The video antenna of a racing quadcopter screws to a bulkhead socket at the tail. Your part holds that socket, and it has to survive crashes on the antenna.

It hangs on two knurled round standoffs, 5 mm across and 28 mm apart, which stand on the lower plate. They are bare and open at the free end when it is fitted, and it gets no screws.

From the line through their axes, toward the tail:
- The lower plate ends at 5.5 mm. The socket's nut must turn behind it with a ring spanner.
- The rearmost points of the aircraft are at 10 mm; stay inside them.

The socket has a 1/4-36 thread (6.35 mm) and a hexagon 8 mm across flats, which must not turn while the nut is tightened. Its cable comes from the front, along the lower plate. 3,000 a year.

A part that grips without screws and gives in a crash should be elastic, so it is TPU. At 3,000 a year it is injection moulded, with a slide for the socket's hole.

Two sleeves, 9.5 mm across and high, push onto the standoffs. Their bores taper from nearly 5 mm, where the standoff enters, to 4.8 mm, so they draw from the mould and tighten as they go on. The grip is to be tested.

A 4 mm web joins the sleeves. Its 8 mm notch opens toward the lower plate and passes the cable. Behind it the seat ends 8.5 mm from the axes, which puts the nut 3 mm behind the plate's end.

The hole is 6.5 mm through a 2.2 mm wall. In front of it a pocket 1.8 mm deep holds four flats of the hexagon. The hole comes within 0.25 mm of the face away from the lower plate, so a keel adds nearly 3 mm of wall there. Outer walls have 0.75° of draft, and so do the keel's front and rear faces: nearly 3 mm high, they would scrape along the mould if they were square.

The model, in CadQuery:

```python
"""Antenna mount. Two sleeves that grip the tail standoffs, joined by a notched web and, behind it, by the seat of the video antenna's socket.

The socket goes through a closed hole; its hexagon lies in a pocket that holds four of the flats.

The origin is midway between the standoffs' axes, on the face away from the lower plate: x runs toward the tail, z toward the lower plate."""

import math
import cadquery as cq

TAIL_POST = (75, 14)
POST_D = 5
SLEEVE_D, MOUNT_H, WEB_T = 9.5, 9.5, 4
SLEEVE_BORE, SLEEVE_LEAD_IN, BORE_DRAFT = POST_D - 0.2, 0.5, 0.5  # 4.8 at its tight end and nearly 5 where the standoff enters
DRAFT = 0.75
NOTCH_W, NOTCH_FLOOR, MOUNT_R = 8, 1.4, 2  # the socket goes in, and its cable comes out, through the web's notch
SMA_HOLE, SMA_HEX, SMA_Z = 6.5, 8, 3.5  # SMA bulkhead socket: 1/4-36 thread, hexagon 8 across flats
SEAT_FRONT, POCKET_DEPTH, SEAT_T = 4.5, 1.8, 2.2  # the socket's nut turns behind the end of the lower plate
SEAT_BACK = SEAT_FRONT + POCKET_DEPTH + SEAT_T
SEAT_W, SEAT_CHAMFER, KEEL_H, OPENING_W = 10, 1.5, 3.2, 18


def mirrored_in_x(half):
    """The corners of one end, after those of the other."""
    return [(-x, y) for x, y in reversed(half) if x] + half


span, slope = 2 * TAIL_POST[1], math.tan(math.radians(DRAFT))
web_back, flat = WEB_T - SLEEVE_D / 2, SMA_HEX / math.sqrt(3)
sleeve_r = SLEEVE_D / 2
corner = (SEAT_BACK, (SEAT_W - span) / 2)  # the seat's corner, seen from a sleeve's axis
angle = math.atan2(corner[1], corner[0]) + math.acos(sleeve_r / math.hypot(*corner))
tangent = (sleeve_r * math.cos(angle), span / 2 + sleeve_r * math.sin(angle))

body = (
    cq.Workplane("XY")
    .moveTo(-sleeve_r, -span / 2)
    .threePointArc((0, -span / 2 - sleeve_r), (tangent[0], -tangent[1]))
    .lineTo(SEAT_BACK, -SEAT_W / 2)
    .lineTo(SEAT_BACK, SEAT_W / 2)
    .lineTo(*tangent)
    .threePointArc((0, span / 2 + sleeve_r), (-sleeve_r, span / 2))
    .close()
    .extrude(MOUNT_H, taper=DRAFT)
    .edges(">Z")
    .edges(">X")
    .chamfer(SEAT_CHAMFER)
)
opening = (
    cq.Workplane("XY", origin=((web_back + SEAT_FRONT) / 2, 0, 0))
    .placeSketch(cq.Sketch().rect(SEAT_FRONT - web_back, OPENING_W).vertices().fillet(MOUNT_R))
    .extrude(MOUNT_H, taper=-DRAFT)
)

# drafted by itself, since it narrows the other way from the rest
keel_sides = (
    cq.Workplane("XZ")
    .polyline([
        (SEAT_FRONT, 0),
        (SEAT_BACK, 0),
        (SEAT_BACK - KEEL_H * slope, -KEEL_H),
        (SEAT_FRONT + KEEL_H * slope, -KEEL_H),
    ])
    .close()
    .extrude(SEAT_W, both=True)
)
drafted_keel = (
    cq.Workplane("YZ")
    .workplane(offset=SEAT_FRONT)
    .polyline(mirrored_in_x([(0, -KEEL_H), (SEAT_W / 2, 0)]))
    .close()
    .extrude(SEAT_BACK - SEAT_FRONT)
    .edges("|X")
    .edges("<Z")
    .fillet(MOUNT_R)
    .intersect(keel_sides)
)

notch = (
    cq.Workplane("YZ")
    .polyline(mirrored_in_x([(NOTCH_W / 2, NOTCH_FLOOR), (NOTCH_W / 2 + MOUNT_H * slope, NOTCH_FLOOR + MOUNT_H)]))
    .close()
    .extrude(-SLEEVE_D)
    .edges("|X")
    .edges("<Z")
    .fillet(MOUNT_R)
)
pocket = (
    cq.Workplane(cq.Plane(origin=(SEAT_FRONT + POCKET_DEPTH, 0, SMA_Z), xDir=(0, 1, 0), normal=(1, 0, -slope)))
    .polyline(mirrored_in_x([(0, -flat), (SMA_HEX / 2, -flat / 2), (SMA_HEX / 2 + MOUNT_H * slope, MOUNT_H - flat / 2)]))
    .close()
    .extrude(-2 * POCKET_DEPTH)
)
socket_hole = (
    cq.Workplane("YZ", origin=(SEAT_BACK, 0, SMA_Z))
    .circle(SMA_HOLE / 2)
    .extrude(-(SEAT_T + POCKET_DEPTH))
)
bore = cq.Solid.makeCone(SLEEVE_BORE / 2, SLEEVE_BORE / 2 + MOUNT_H * math.tan(math.radians(BORE_DRAFT)), MOUNT_H)
bores = cq.Workplane("XY").pushPoints([(0, -span / 2), (0, span / 2)]).eachpoint(bore)

mount = (
    body.cut(opening)
    .union(drafted_keel)
    .cut(notch)
    .cut(pocket)
    .cut(socket_hole)
    .cut(bores)
    .edges("%CIRCLE")
    .filter(lambda e: SLEEVE_BORE / 2 - 0.01 < e.radius() < POST_D / 2)
    .chamfer(SLEEVE_LEAD_IN)
)

result = mount
```
